- Carries both flight controllers of a drone, so that they can be changed as one unit.
- Datum: the tray's middle, x forward.
- Boards: two, each 56 × 36 mm, centred on (0, ±19), with M3 holes 48 × 28 mm apart. They need at least 6 mm of air below.
- Floor: a flat frame plate, 1.52 mm thick. M3 × 5 screws come up through it at (0, ±19); only their heads can be reached, from below.
- A button head, 5.7 mm across, stands on the floor at (12, 0), and two screw heads, 5.5 mm across, at (14, ±43).
- Way out: backward, through a gap 90 mm wide and 40 mm high.
- Light load: the boards weigh a few tens of grams. 500 a year.

Nobody can hold a nut inside the closed frame, so every thread has to stay on the tray. I use a flat plate with pressed-in hardware: eight 10 mm standoffs, which leave 8.5 mm of air between tray and boards, and two nuts for the screws from below. 5052 is soft enough for these to seat well, and the load asks for nothing stronger.

The two nuts set the standoffs' height. The nuts stand 1.5 mm high under the middle of each board, and the screws' ends reach 5 − 2 × 1.52 = 1.96 mm above the tray. That leaves 10 − 1.52 − 1.96 = 6.5 mm of air there, and the boards need 6 mm. Standoffs of 8 mm would leave 4.5 mm, which is 1.5 mm too little. The model has only the standoffs' holes.

The tray is 60 × 78 mm. That leaves 6 mm from each standoff's centre to the edge, and 6 mm a side in the 90 mm gap on the way out. The screw heads at (14, ±43) clear its edges by 1.25 mm. It is laser-cut from 1.52 mm sheet.

A 7 mm hole at (12, 0) clears the screw head, so the tray lies flat. Four windows, 14 × 16 mm, take out metal under the boards, away from the standoffs and nuts.

The model, in build123d:

```python
"""Avionics tray. Carries both flight controllers; screwed from below, it comes out through the tail.

The origin lies 72 mm ahead of the tray's middle, level with its underside."""

from math import radians, sin, tan
from build123d import *

M3_CLINCH = 4.2
PLATE_T = 1.52
PARTITION_SCREWS_X = (-150, -60)
FLIGHT_AT = [(-72, 19), (-72, -19)]
FLIGHT_HOLES = (48, 28)
TRAY_AT, TRAY_SIZE = (FLIGHT_AT[0][0], 0), (60, 78)


def grid(pitch, about=(0, 0)):
    return [(about[0] + a * pitch[0] / 2, about[1] + b * pitch[1] / 2) for a, b in ((-1, -1), (1, -1), (1, 1), (-1, 1))]


def counterclockwise(points):
    area = sum(p[0] * q[1] - q[0] * p[1] for p, q in zip(points, points[1:] + points[:1]))
    return points if area > 0 else points[::-1]


def corners(points):
    """Each corner of an outline, with the ways to its neighbours and its radius."""
    points = counterclockwise(list(points))
    spots = [Vector(p[0], p[1]) for p in points]
    for k, p in enumerate(spots):
        yield p, (spots[k - 1] - p).normalized(), (spots[(k + 1) % len(spots)] - p).normalized(), (*points[k], 0)[2]


def outline(points, plane=Plane.XY):
    """A face from corners (x, y) or (x, y, radius)."""
    bends, edges = [], []
    for p, back, ahead, r in corners(points):
        half = radians(back.get_angle(ahead)) / 2
        bends.append((p + back * (r / tan(half)), p + (back + ahead).normalized() * (r / sin(half) - r), p + ahead * (r / tan(half))) if r else (p,))
    for bend, following in zip(bends, bends[1:] + bends[:1]):
        if len(bend) > 1:
            edges.append(Edge.make_three_point_arc(*bend))
        if (following[0] - bend[-1]).length > 1e-5:
            edges.append(Edge.make_line(bend[-1], following[0]))
    return plane * Face(Wire(edges))


def oblong(w, h, r, about=(0, 0)):
    return [(x, y, r) for x, y in grid((w, h), about)]


SIDES = (1, -1)
KEEL_SCREWS = [(x, 0) for x in PARTITION_SCREWS_X]
TRAY_STANDOFFS = [spot for at in FLIGHT_AT for spot in grid(FLIGHT_HOLES, at)]  # M3 x 10, for air over the screws' ends


def plate(edge, thickness, holes=None, windows=()):
    """A flat piece: its outline, its windows, and its round holes by diameter."""
    with BuildPart() as part:
        with BuildSketch():
            add(outline(edge))
            for window in windows:
                add(outline(window), mode=Mode.SUBTRACT)
            for d, spots in (holes or {}).items():
                with Locations(*spots):
                    Circle(d / 2, mode=Mode.SUBTRACT)
        extrude(amount=thickness)
    return part.part


windows = [oblong(14, 16, 3, (x + s * 15, y)) for x, y in FLIGHT_AT for s in SIDES]

result = plate(oblong(*TRAY_SIZE, 5, TRAY_AT), PLATE_T, {M3_CLINCH: TRAY_STANDOFFS + FLIGHT_AT, 7: KEEL_SCREWS[1:]}, windows)
```
